This housing covers the steering column of a ride-on transplanter and carries the driver's controls. It stands on two frame rails, whose top faces are 40 mm wide and centred 290 mm either side of the middle, with M6 threads at x = 0 and 190 mm (x runs to the rear). Inside are steering parts up to 470 mm high and 105 mm from the middle. At a height of 640 mm the 20 mm column, leaning 10° back, comes through at x = 157. On that level sit a panel 44 × 210 mm at x = 102, a lever base 48 × 64 mm at x = 155 and 95 mm left, each with two M5 screws 48 mm apart across the machine, a 19 mm key switch at x = 155 and 95 mm right, and a 19 mm stop button at x = 170 and 52 mm right. Rain, sun and knees act on it; 2,000 a year.

A tall hood with holes on one level suits a single moulding that opens downward. I choose PP, 3 mm thick, in a grade stabilised against sunlight, since plain PP turns brittle outdoors: it takes rain and knocks, and at 2,000 a year one mould replaces a folded and welded box.

The shape narrows all the way up, from 292 × 552 mm on the rails to 118 × 300 mm at the top. The lower walls lean about 2°, which is the draft, so core and cavity part in one straight pull. Above 383 mm the sides draw in faster, down to a top just large enough for the panel and the lever.

Four flat ears, 28 mm wide, reach out over the rails for the M6 bolts. The column gets a 24 mm hole, which leaves room for its lean. Two 12 mm holes let the leads of panel and lever through. All holes are moulded, and the gate sits in the top, so the plastic flows evenly down the walls.

CAD program (FreeCAD, mm):

```python
"""Console.

The finished piece has z = 0 on the rails' top faces; the heights among the constants start 725 mm below them.
x runs to the rear, and the front pair of M6 threads, the brief's x = 0, lies at x = -1440 here; y runs to the right from the middle.
"""

import math
import FreeCAD as App
import Part
from FreeCAD import Vector

SIDES = (-1, 1)  # left, right
CLEAR = {4: 4.5, 5: 5.5, 6: 6.6, 8: 9, 10: 11, 12: 13.5, 16: 17.5}  # ISO 273 medium
DRAFT = 2


def cos(degrees):
    return math.cos(math.radians(degrees))


def tan(degrees):
    return math.tan(math.radians(degrees))


def oblong(x0, y0, x1, y1, r, z):
    """A level rectangle with rounded corners, as a wire."""
    k = r * (1 - cos(45))
    corners = [
        (Vector(x0, y0 + r, z), Vector(x0 + k, y0 + k, z), Vector(x0 + r, y0, z)),
        (Vector(x1 - r, y0, z), Vector(x1 - k, y0 + k, z), Vector(x1, y0 + r, z)),
        (Vector(x1, y1 - r, z), Vector(x1 - k, y1 - k, z), Vector(x1 - r, y1, z)),
        (Vector(x0 + r, y1, z), Vector(x0 + k, y1 - k, z), Vector(x0, y1 - r, z)),
    ]
    edges = []
    for corner, following in zip(corners, corners[1:] + corners[:1]):
        edges.append(Part.Arc(*corner).toShape())
        edges.append(Part.LineSegment(corner[2], following[0]).toShape())
    return Part.Wire(edges)


def drafted(x0, y0, x1, y1, r, height, draft=DRAFT):
    """A rounded rectangle at z = 0 drawn up to the height with draft."""
    inset = height * tan(draft)
    root = oblong(x0, y0, x1, y1, r, 0)
    tip = oblong(x0 + inset, y0 + inset, x1 - inset, y1 - inset, r - inset, height)
    return Part.makeLoft([root, tip], True, True)


RAIL_Y = 290
RAIL_TOP = 725
CONSOLE_SCREWS = (-1440, -1250)
WHEEL_AT = Vector(-1270, 0, 1440)
RAKE = 10
COWL_WALL = 3
CONSOLE = [(RAIL_TOP, -1500, -1208, 276, 40), (1108, -1487, -1222, 262, 60), (1330, -1380, -1232, 175, 55), (1365, -1363, -1245, 150, 45)]  # z, x from and to, half width, corner
CONSOLE_TOP = CONSOLE[-1][0]
SHIFT_AT = (-1285, -95)
KEY_AT = (-1285, 95)
PANEL_AT = (-1338, 0)
SMALL_SCREWS = [(0, s * 24) for s in SIDES]
STOP_AT = (-1270, 52)


def through(points, d, top, wall):
    """Moulded holes in a skin whose upper face is z = top."""
    return [Part.makeCone(d / 2, d / 2 + 0.15, wall + 1.5, Vector(x, y, top - wall - 0.5)) for x, y in points]


def rounded_loft(rows, wall=0):
    """Straight runs between level rounded rectangles (z, x0, x1, half width, corner); with wall, the room inside."""
    wires = []
    for k, (z, x0, x1, half, r) in enumerate(rows):
        inset = wall * (1.1 if k else 1)
        level = z - wall * (k == len(rows) - 1)
        wires.append(oblong(x0 + inset, inset - half, x1 - inset, half - inset, r - inset, level))
    return Part.makeLoft(wires, True, True)


def make_console():
    rows = [(z - RAIL_TOP, *rest) for z, *rest in CONSOLE]
    top = rows[-1][0]
    ears = [(x, s * RAIL_Y) for x in CONSOLE_SCREWS for s in SIDES]
    outer = rounded_loft(rows).multiFuse(
        [drafted(x - 14, min(y * 0.9, y * 1.04), x + 14, max(y * 0.9, y * 1.04), 6, COWL_WALL) for x, y in ears]
    )
    column_x = WHEEL_AT.x + (CONSOLE_TOP - WHEEL_AT.z) * tan(RAKE)
    screws = [(c[0] + x, c[1] + y) for c in (SHIFT_AT, PANEL_AT) for x, y in SMALL_SCREWS]

    cuts = through(ears, CLEAR[6], COWL_WALL, COWL_WALL - 0.5)
    cuts += through(screws, CLEAR[5], top, COWL_WALL)
    cuts += through([(column_x, 0)], 24, top, COWL_WALL)
    cuts += through([KEY_AT, STOP_AT], 19, top, COWL_WALL)
    cuts += through([(PANEL_AT[0], 70), SHIFT_AT], 12, top, COWL_WALL)

    console = outer.cut(rounded_loft(rows, COWL_WALL))
    return console.cut(cuts).removeSplitter()


result = make_console()
Part.show(result)
```
